The lower contact of a 33 kV cutout holds the fuse holder's trunnion, lets it swing, and lets a lineman lift it out upwards with a stick.

Datum: the pivot axis, x outward, y up.
- Mounting face: y = 55.5, under a copper strip. M10 carriage bolt at x = −60, neck held here; 5 mm rivet at x = −43. 100 A passes this face.
- Trunnion: 12 mm pivots, 84 mm over their ends. Inboard, two quadrants of 21 mm radius and 4 mm thick, 68.5 mm over their outer faces.
- The quadrants must be held down against recoil over the last 50° of closing, and stopped at 190° of opening, when their leading edges point 45° down and back.
- Two contact strips, 10 mm wide, 48 mm between centres, seat facing down at y = 40.5, each with an M5 screw at x = −40.
- Blow at the stop: about 94 Nm, estimated.
- Outdoors; 6,000 a year.

Open pockets, shoulders and stops on two facing cheeks would mean milling away most of a block, so I cast it in brass by the lost-wax process. Only the pad and the two contact seats are milled and plated, because only they pass current.

The cheeks are 7 mm thick and 70 mm apart, which leaves the quadrants 0.75 mm a side. Each pocket is 12.6 mm across and open at the top, under a throat that widens upward. The horns in front of it flare by 4 mm a side over 17 mm, to catch a holder hung from below.

Inside each cheek a shoulder stands 0.3 mm clear of the quadrant's rim and takes the recoil. A buffer lower down meets the quadrant's edge at 190°.

A 4.5 mm web joins the cheeks. On it stands the 36 x 34 mm pad, wide enough to spread the falling blow, with an 11 mm square hole for the bolt's neck. Kerbs 1 mm high keep each contact strip from turning on its single screw.

The part in CadQuery (millimetres):

```python
"""Hinge. x outward, y up, z across; the origin is 98 mm behind the pivot axis and 65 mm above it."""

from math import cos, radians, sin, tan
import cadquery as cq

M5 = 5
SQUARE, SQUARE_R = 11, 1  # holds the square neck of a DIN 603 M10 bolt
RIVET_HOLE = 5.4
EDGE = 1
BAR_T = 8
BOLT_X, RIVET_X = 38, 55
COPPER_T = 1.5
PIVOT = (98, -65)
POCKET_D = 12.6
HINGE_X, HINGE_KNEE, WEB_END, WEB_TOP, WEB_T = 25, 49, 65, -18, 4.5
TONGUE_W, PAD, HINGE_GAP, CHEEK_T, BEAD_H, BEAD_W = 34, (36, 34, 3), 70, 7, 2, 3  # the pad's width and the cheeks' thickness bear the falling holder
WEB_UNDER = WEB_TOP - WEB_T
THROAT_X, THROAT_Y = 89, -54
HORN = [(111, -30), (115.5, -30), (113, -85, 3), (97, -91, 3)]
CHEEK_EDGE = [(85, -82.5, 10), (48, -34), (33, -24)]
RECESS = [(107.5, -49), (111.5, -49), (110, -82.5), (97.5, -87.5), (93, -87.5), (93, -65), (106.5, -58)]
LEAD_IN = (4, 17)  # inside each horn, for hanging the holder from a stick
CONTACT_W, CONTACT_GAP = 10, 38  # the lower ferrule lifts out between the contacts
CONTACT_X = 48
CONTACT_SCREW_X = 58
CONTACT_Z = (CONTACT_GAP + CONTACT_W) / 2
SEAT_Y, SEAT_W, KERB_W, KERB_H = WEB_UNDER - 2, CONTACT_W + 0.2, 2, 1  # a milled groove under the web for each contact
SHOULDER_X, SHOULDER_TOP, SHOULDER_H, SHOULDER_PLAY, BUFFER_TOP = (-25, -9.5), 24, 4.5, 0.3, -3  # from the pivot
BUFFER_ANGLE = 225
QUADRANT_R = 21


def polar(length, angle, start=(0, 0)):
    return start[0] + length * cos(radians(angle)), start[1] + length * sin(radians(angle))


def outline(corners):
    """A polygon; a corner's third number is its radius."""
    sketch = cq.Sketch().polygon([corner[:2] for corner in corners + corners[:1]])
    for x, y, radius in [corner for corner in corners if len(corner) == 3]:
        sketch = sketch.vertices(cq.selectors.NearestToPointSelector((x, y, 0))).fillet(radius).reset()
    return sketch


def mirrored(half):
    return half + [(x, -y, *radius) for x, y, *radius in half[::-1]]


def plate(sketch, z, height):
    return cq.Workplane("XY", origin=(0, 0, z)).placeSketch(sketch).extrude(height)


def leg_holes():
    holes = (
        cq.Sketch()
        .push([(BOLT_X, 0)]).rect(SQUARE, SQUARE).reset()
        .vertices().fillet(SQUARE_R).reset()
        .push([(RIVET_X, 0)]).circle(RIVET_HOLE / 2).reset()
    )
    return cq.Workplane("XZ").placeSketch(holes).extrude(-WEB_UNDER)


def hinge_plan(inside):
    """The hinge's walls from above, flaring from the tongue to the cheeks."""
    wall = CHEEK_T * inside
    half = [(HINGE_X, TONGUE_W / 2 - wall), (HINGE_KNEE + wall / 4, HINGE_GAP / 2 + CHEEK_T - wall), (2 * PIVOT[0], HINGE_GAP / 2 + CHEEK_T - wall)]
    return outline(mirrored(half))


def lead_in():
    """The funnel between the horns."""
    tip, (flare, depth) = HORN[0][1], LEAD_IN
    funnel = outline(mirrored([(tip, HINGE_GAP / 2 + flare), (tip - depth, HINGE_GAP / 2)]))
    return cq.Workplane("YZ", origin=(PIVOT[0], 0, 0)).placeSketch(funnel).extrude(PIVOT[0])


CHEEK = [(HINGE_X, WEB_TOP), (THROAT_X, WEB_TOP), (THROAT_X, THROAT_Y, 10), polar(POCKET_D / 2, 195, PIVOT), polar(POCKET_D / 2, 0, PIVOT),
         (PIVOT[0] + POCKET_D / 2, THROAT_Y, 5), *HORN, *CHEEK_EDGE, (HINGE_X, WEB_UNDER)]

cheek = outline(CHEEK).push([PIVOT]).circle(POCKET_D / 2, mode="s").reset()

# one half, from the middle outwards
hinge = (
    plate(cheek, 0, HINGE_GAP / 2 + CHEEK_T)
    .intersect(cq.Workplane("XZ").placeSketch(hinge_plan(False)).extrude(PIVOT[0], both=True))
    .cut(cq.Workplane("XZ", origin=(0, WEB_UNDER, 0)).placeSketch(hinge_plan(True)).extrude(PIVOT[0]))
    .cut(cq.Workplane("XY", origin=(WEB_END, WEB_UNDER, 0)).box(PIVOT[0], WEB_T, HINGE_GAP / 2, centered=False))
)

# beads along the throat and the horn
bead_z = HINGE_GAP / 2 + CHEEK_T
beads = (
    cq.Workplane("XY", origin=(THROAT_X - BEAD_W, PIVOT[1] - BEAD_W, bead_z))
    .box(BEAD_W, -PIVOT[1], BEAD_H, centered=False)
    .union(
        cq.Workplane("XY", origin=(RECESS[-2][0], -PIVOT[0], bead_z))
        .box(PIVOT[0], PIVOT[0], BEAD_H, centered=False)
    )
    .cut(plate(outline(RECESS), bead_z, BEAD_H))
    .intersect(plate(cheek, bead_z, BEAD_H))
)
hinge = hinge.union(beads)

# shoulder over the trunnion's quadrant, and the buffer that stops it
back, front = SHOULDER_X
pivot = (*PIVOT, HINGE_GAP / 2)
buffer = (
    cq.Workplane("XY", origin=pivot)
    .polyline([*[(x, x * tan(radians(BUFFER_ANGLE))) for x in SHOULDER_X], (front, BUFFER_TOP), (back, BUFFER_TOP)])
    .close()
    .extrude(-SHOULDER_H)
)
shoulder = (
    cq.Workplane("XY", origin=pivot)
    .polyline([(back, QUADRANT_R / 2), (front, QUADRANT_R / 2), (front, SHOULDER_TOP), (back, SHOULDER_TOP)])
    .close()
    .extrude(-SHOULDER_H)
    .cut(cq.Workplane("XY", origin=pivot).circle(QUADRANT_R + SHOULDER_PLAY).extrude(-SHOULDER_H))
    .union(buffer)
    .intersect(plate(cheek, HINGE_GAP / 2, -SHOULDER_H))
)
hinge = hinge.union(shoulder)

# contact seat between its kerbs, and the contact's screw hole
seat = cq.Workplane("XY", origin=((CONTACT_X + WEB_END) / 2, SEAT_Y - KERB_H, CONTACT_Z))
hinge = (
    hinge
    .union(seat.box(WEB_END - CONTACT_X, WEB_UNDER - SEAT_Y + KERB_H, SEAT_W + 2 * KERB_W, centered=(True, False, True)))
    .cut(seat.box(WEB_END - CONTACT_X, KERB_H, SEAT_W, centered=(True, False, True)))
    .cut(cq.Workplane("XZ", origin=(CONTACT_SCREW_X, SEAT_Y, CONTACT_Z)).circle(M5 / 2).extrude(SEAT_Y - WEB_TOP))
)

hinge = hinge.mirror("XY", union=True).cut(lead_in())

# pad on the web, with a fillet around its foot
pad_x = (HINGE_X + WEB_END) / 2
pad_l, pad_w, pad_r = PAD
pad = (
    cq.Workplane("XY", origin=(pad_x, WEB_TOP, 0))
    .box(pad_l, -WEB_TOP - BAR_T - COPPER_T, pad_w, centered=(True, False, True))
    .edges("|Y")
    .fillet(pad_r)
)
foot = cq.selectors.BoxSelector(
    (pad_x - pad_l / 2 - 0.5, WEB_TOP - 0.1, -pad_w / 2 - 0.5),
    (pad_x + pad_l / 2 + 0.5, WEB_TOP + 0.1, pad_w / 2 + 0.5),
    boundingbox=True,
)
hinge = hinge.union(pad).edges(foot).fillet(EDGE)

result = hinge.cut(leg_holes())
```
